Two stages of a small greased gear train meet in this part, which spins free on a fixed 2 mm steel pin at up to 1,200 rpm. Heights count from its seat on that pin: on a parallel pin 11.95 mm away, a 12-tooth pinion drives it from below the seat's level up to 3.3 mm, and a 32-tooth gear that it must drive runs from 6.15 to 8.85 mm; both have module 0.5 and 20° pressure angle, the pinion shifted +0.25 and the gear −0.25. The next gear on its own pin starts at 9.35 mm, the case leaves 10 mm around the pin, a held wheel loads it with about 20 N·mm, and 10,000 are used a year.

The centre distance settles the teeth. At module 0.5, 12 mm between centres means 48 teeth per mesh, so the 12-tooth driver needs 36 and the 32-tooth gear needs 16. The missing 0.05 mm makes up for the play on the pins.

The shifts mirror the neighbours': the wheel −0.25, the pinion +0.25, which also strengthens the smaller teeth. At 20 N·mm the pinion passes on 5 N at its 4 mm radius. Over the mating gear's 2.7 mm face that is about 12 MPa at the root, easy for acetal.

The wheel is 2.7 mm wide, so it stays within the driver's 3.3 mm even when it floats. The pinion runs the full 9.05 mm, which leaves 0.3 mm of end play and makes the part a plain two-step moulding. The 2.15 mm bore turns directly on the steel pin.

The model, in CadQuery:

```python
"""Second gear."""

from math import acos, cos, degrees, pi, radians, sin, tan
import cadquery as cq

LEAD_IN = 0.3
MODULE, PRESSURE_ANGLE, SHIFT, BACKLASH = 0.5, 20, 0.25, 0.1
SECOND_TEETH, SECOND_PINION_TEETH = 36, 16
GEAR_BORE = 2.15
END_PLAY = 0.15
SECOND_Z = -1.9
OUTPUT_Z = 7.3
GEAR_W = 2.7


def polar(radius, angle):
    return radius * cos(radians(angle)), radius * sin(radians(angle))


def gear_outline(teeth, shift):
    """Involute teeth, one of them on +x."""
    alpha, pitch_r = radians(PRESSURE_ANGLE), MODULE * teeth / 2
    base_r, root_r, tip_r = pitch_r * cos(alpha), pitch_r + MODULE * (shift - 1.25), pitch_r + MODULE * (shift + 1)
    thickness = MODULE * (pi / 2 + 2 * shift * tan(alpha)) - BACKLASH / 2

    def half_angle(radius):
        roll = acos(min(base_r / radius, 1))
        return degrees(thickness / (2 * pitch_r) + tan(alpha) - alpha - tan(roll) + roll)

    step = 360 / teeth
    base, pitch, tip = half_angle(base_r), half_angle(pitch_r), half_angle(tip_r)
    outline = cq.Workplane("XY").moveTo(*polar(root_r, -base))
    for k in range(teeth):
        a = k * step
        outline = (
            outline.lineTo(*polar(base_r, a - base))
            .threePointArc(polar(pitch_r, a - pitch), polar(tip_r, a - tip))
            .threePointArc(polar(tip_r, a), polar(tip_r, a + tip))
            .threePointArc(polar(pitch_r, a + pitch), polar(base_r, a + base))
            .lineTo(*polar(root_r, a + base))
            .threePointArc(polar(root_r, a + step / 2), polar(root_r, a + step - base))
        )
    return outline.close()


def stepped_gear(wheel_teeth, pinion_teeth, length):
    wheel = gear_outline(wheel_teeth, -SHIFT).extrude(GEAR_W)
    pinion = gear_outline(pinion_teeth, SHIFT).extrude(length)
    return (
        wheel.union(pinion)
        .faces("<Z")
        .workplane(origin=(0, 0, 0))
        .cskHole(GEAR_BORE, GEAR_BORE + 2 * LEAD_IN, 90)
    )


def make_second_gear():
    return stepped_gear(SECOND_TEETH, SECOND_PINION_TEETH, OUTPUT_Z - END_PLAY - SECOND_Z)


result = make_second_gear()
```
